Each pin is the axle of one bronze roller on the gate of an ultra-high-vacuum valve, held at one end only in a 5 mm hole in 304L steel. The rollers are 14 mm wide with a 6 mm bore; the smallest is 9 mm outside and runs in a ramp slot barely higher than itself, and the load on it, at most 0.66 kN, acts at mid-width, 7.2 mm from the face that holds the pin. Some holes pass through a 10 mm rib, others through an 18 mm lug that takes a pin from each side; all run dry in vacuum, are baked at 150 °C, and add up to 240 pins a year.

A pin held at one end bends most where it enters the gate. There 660 N x 7.2 mm = 4.8 N m acts on a 5.03 mm diameter, which gives 4,750 / 12.5 = 380 MPa. 304L would yield at about half that, so I turn the pin from aged 17-4PH bar and passivate it.

The seat is 0.03 mm over its hole and is pressed in, which needs no thread or clip in the vacuum. It is 8.5 mm long: two pins then meet in the 18 mm lug with 1 mm between their ends. A shoulder stops the pin at the face.

The journal is 5.97 mm, for 0.03 mm of play in the roller, and 14.4 mm long, for 0.2 mm at each side. The head keeps the roller on. At 8 mm it overlaps the bore by 1 mm all round, yet stays 0.5 mm inside the rim of the 9 mm roller and so never touches the ramp.

The model, in OpenSCAD:

```openscad
// Ramp pin.

$fn = 96;

EDGE = 0.5;
ROLLER_W = 14;
PLAY = 0.2;  // at each side of the roller
RAMP_PIN = 5;
ROLLER_PLAY = 0.03;
PRESS = 0.03;
PIN_SEAT = 8.5;
RAMP_AXLE_D = 6;

d = RAMP_PIN;
journal = RAMP_AXLE_D;
width = ROLLER_W;
play = ROLLER_PLAY;

seat = (d + PRESS) / 2;
run = (journal - play) / 2;
head = journal / 2 + 1;
top = width + 2 * PLAY;

// Revolves (radius, z) points about Z.
module turned(profile) {
    rotate_extrude() polygon(profile);
}

turned([
    [0, top + 1.5],
    [head - EDGE, top + 1.5],
    [head, top + 1],
    [head, top],
    [run, top],
    [run, 0],
    [seat, 0],
    [seat, EDGE - PIN_SEAT],
    [seat - EDGE, -PIN_SEAT],
    [0, -PIN_SEAT]
]);
```
